In a motor's holding brake, a friction disc must turn with the shaft yet slide along it by a fraction of a millimetre. Design the piece between them. It sits on a 19.97 mm shaft seat against a shoulder, which is zero, with a 6 x 6 x 14 key centred at 8 mm standing 2.5 mm out of the shaft; a circlip holds it at 16 mm. The disc's hole has 24 teeth with straight 30 degree flanks, between 34.5 and 37.5 mm across, and covers 8.4 to 16.4 mm, the first millimetre of it a lead-in. A plate that doesn't turn lies at 17.35 mm. The brake holds 8.3 N m, and disc and shaft may have at most 0.5 degrees of free play between them. It must bring no oil to the disc. 6,000 a year.

A toothed ring of constant section can be pressed from powder with its teeth finished, so I sinter it in steel and ream only the 20 mm bore. After reaming it is washed free of oil and steam-treated, so that oxide closes the pores at its surface and guards it against rust. It is left dry, since oil would creep to the disc. Phosphate would need that oil to keep rust off, and its bath would stay in the pores.

The teeth have 0.1 mm of play at the flanks, enough to slide, and 0.2 mm at tips and roots so that only the flanks touch. At radius 18 that is 0.32 degrees. The keyway's 0.02 mm at radius 10 adds 0.11, so the total stays under half a degree.

It is 16 mm long, from shoulder to circlip, and 1.35 mm clear of the plate behind it. Each end has a 1 mm cone that centres the disc as it slides on. About 5.7 mm of tooth is engaged. With 1.3 mm of overlap on 24 flanks, 8.3 N m presses on them with 461 / 178 = 2.6 MPa.

The model, in CadQuery:

```python
"""Brake hub."""

import math
import cadquery as cq

KEY_W = 6
HUB_SEAT_D = 20
HUB_L = 16
HUB_KEY_DEPTH = 2.8
SPLINE_TEETH, SPLINE_D, SPLINE_H, SPLINE_FLANK = 24, 36, 1.5, 30  # straight flanks
SPLINE_PLAY, SPLINE_TIP_PLAY, SPLINE_LEAD_IN = 0.1, 0.2, 1  # with the key's play, disc and shaft have under 0.5 degrees between them


def lean(length, angle):
    """How far a flank at that angle runs sideways over that length."""
    return length * math.tan(math.radians(angle))


def ring(points):
    """A round piece, from the corners (r, z) of its half section."""
    return cq.Workplane("XZ").polyline(points).close().revolve(360, (0, 0), (0, 1))


def mirrored(side):
    """The corners on the tooth's other side, on the way back."""
    return [(x, -y) for x, y in side[::-1]]


def splined(length, play=0.0, tip_play=0.0):
    """The friction disc's splined hole; less the play, the hub that drives it."""
    root, tip = (SPLINE_D - SPLINE_H - tip_play) / 2, (SPLINE_D + SPLINE_H - tip_play) / 2
    half = (math.pi * SPLINE_D / SPLINE_TEETH / 2 - play) / 2
    flank = [(r, lean(r - SPLINE_D / 2, SPLINE_FLANK) - half) for r in (root - 0.3, tip)]
    tooth = cq.Workplane("XY").polyline(flank + mirrored(flank)).close().extrude(length).val()
    teeth = (
        cq.Workplane("XY")
        .polarArray(0, 180 / SPLINE_TEETH, 360, SPLINE_TEETH)
        .eachpoint(lambda loc: tooth.moved(loc))
    )
    return (
        cq.Workplane("XY")
        .circle(root)
        .extrude(length)
        .union(teeth)
        .edges("|Z")
        .filter(lambda e: abs(e.Center().y) > 0.01)
        .fillet(0.25)
    )


land = (SPLINE_D - SPLINE_H) / 2 - SPLINE_TIP_PLAY - 0.2  # each end is a cone that centres the disc; it stops short of the teeth, so that its punch has no feather edge
hub = splined(HUB_L, SPLINE_PLAY, 2 * SPLINE_TIP_PLAY)
for z, way in ((0, 1), (HUB_L, -1)):
    hub = hub.cut(ring([(land - SPLINE_LEAD_IN, z), (land, z + way * SPLINE_LEAD_IN), (SPLINE_D, z + way * SPLINE_LEAD_IN), (SPLINE_D, z)]))
    hub = hub.cut(ring([(0, z), (HUB_SEAT_D / 2 + 0.6, z), (HUB_SEAT_D / 2 + 0.2, z + 0.4 * way), (0, z + 0.4 * way)]))

keyway = (
    cq.Workplane("XY")
    .box(HUB_SEAT_D / 2 + HUB_KEY_DEPTH, KEY_W + 0.02, HUB_L, centered=(False, True, False))
    .edges("|Z")
    .fillet(0.25)
)
bore = cq.Workplane("XY").circle(HUB_SEAT_D / 2).extrude(HUB_L).union(keyway)

result = hub.cut(bore)
```
